Closes the service opening under the base of an industrial arm.

- Base: the opening is 172 mm across, at the bottom of a round recess 200 mm across and 6 mm deep. All sizes share one centre.
- Six M4 threads lie on a 185 mm circle in the recess floor, 60 degrees apart.
- Screws: their 5.5 mm shoulders stand on the recess floor and are bought to the length needed. Heads are 8.5 mm across and 2.4 mm high.
- Seal: a foam ring, 172 to 198 mm, which must be held at 1 mm thick.
- Nothing may stand below the foot, which rests on a steel plate.
- Load: only the push of the foam. The cover does not move with the arm, and is out of sight.
- Coolant may reach it. Yearly need: 600.

The recess sets the thickness. Of its 6 mm, the foam takes 1 and the screw heads 2.4, which leaves 2.6 mm. A 2 mm sheet fits, with 0.6 mm to spare below the heads.

The cover stands still and carries almost nothing, so light metal gains nothing. I use S235 steel, which weighs about 0.48 kg here and is cheap and stiff between screws 92.5 mm apart. Zinc plating protects it from coolant, and no paint is needed where nobody sees it.

The shape is a plain disc of 198 mm, 1 mm clear of the recess all round. Six 6 mm holes pass the 5.5 mm shoulders with room for the scatter of the threads. Laser cutting makes outline and holes in one go without a tool; the edges are then deburred.

The part in build123d (millimetres):

```python
"""Bottom cover."""

import math
from itertools import count
from build123d import *

SHEET = 2
SHOULDER_HOLE = 6
BOTTOM_R = 99


def polar(r, angle, about=(0, 0)):
    return about[0] + r * math.cos(math.radians(angle)), about[1] + r * math.sin(math.radians(angle))


def bolt_circle(d, count, start=0, about=(0, 0)):
    return [polar(d / 2, start + 360 * k / count, about) for k in range(count)]


def chain(bends):
    """A face bounded by arcs (start, middle, end) and single points, joined by straight lines."""
    edges = []
    for here, after in zip(bends, bends[1:] + bends[:1]):
        if len(here) == 3:
            edges.append(Edge.make_three_point_arc(*here))
        if (after[0] - here[-1]).length > 1e-5:
            edges.append(Edge.make_line(here[-1], after[0]))
    return Face(Wire(edges))


def outline(points, grow=0):
    """A polygon through (u, v) or (u, v, corner radius), with all sides moved outward by grow."""
    spots = [Vector(p[0], p[1]) for p in points]
    sense = math.copysign(1, sum(a.cross(b).Z for a, b in zip(spots, spots[1:] + spots[:1])))
    bends = []
    for k, p in enumerate(spots):
        a, b = (p - spots[k - 1]).normalized(), (spots[(k + 1) % len(spots)] - p).normalized()
        turn = math.atan2(a.cross(b).Z, a.dot(b))
        p = p + Vector(a.Y + b.Y, -a.X - b.X) * (sense * grow / (1 + a.dot(b)))
        if len(points[k]) < 3 or not points[k][2]:
            bends.append([p])
            continue
        r = max(points[k][2] + grow * math.copysign(1, turn * sense), 0.5)
        run = r * math.tan(abs(turn) / 2)
        bends.append([p - a * run, p + (b - a).normalized() * (math.hypot(r, run) - r), p + b * run])
    return chain(bends)


def disc(r, at=(0, 0)):
    return Face(Wire.make_circle(r, Plane((*at, 0))))


def across(axis, level):
    """The sketch plane across an axis: (y, z) across x, (x, z) across y, (x, y) across z; or one parallel to a given plane."""
    if isinstance(axis, Plane):
        return axis.offset(level)
    return {"x": Plane.YZ.offset(level), "y": Plane.XZ.offset(-level), "z": Plane.XY.offset(level)}[axis]


def pad(face, axis, start, end, mode=Mode.ADD):
    """Extrudes a face along an axis from one level to another."""
    way = across(axis, end).origin - across(axis, start).origin
    extrude(across(axis, start) * face, amount=way.length, dir=way.normalized(), mode=mode)


def on(face, level, points):
    """Places on a face ("+x", "-y", ... or a plane), each with its z pointing out of the face."""
    plane = across(face if isinstance(face, Plane) else face[1], level)
    out = plane.z_dir if isinstance(face, Plane) else Vector(*(float(face[0] + "1") * (face[1] == c) for c in "xyz"))
    return [Plane(plane.from_local_coords(tuple(p[:2])), plane.x_dir, out).location for p in points]


def sink(places, profile):
    cutter = Solid.revolve(Plane.XZ * outline(profile), 360, Axis.Z)
    with Locations(*places):
        add(cutter, mode=Mode.SUBTRACT)


def drilled(places, d, depth, blind=False):
    sink(places, [(0, 0), (d / 2, 0), (d / 2, -depth), (0, -depth - blind * d / 2 * math.tan(math.radians(20)))])


BOTTOM_HOLES = bolt_circle(185, 6, 30)
face = disc(BOTTOM_R)
thick = SHEET
holes = BOTTOM_HOLES
d = SHOULDER_HOLE

with BuildPart() as part:
    pad(face, "z", 0, thick)
    drilled(on("+z", thick, holes), d, thick)

result = part.part
```
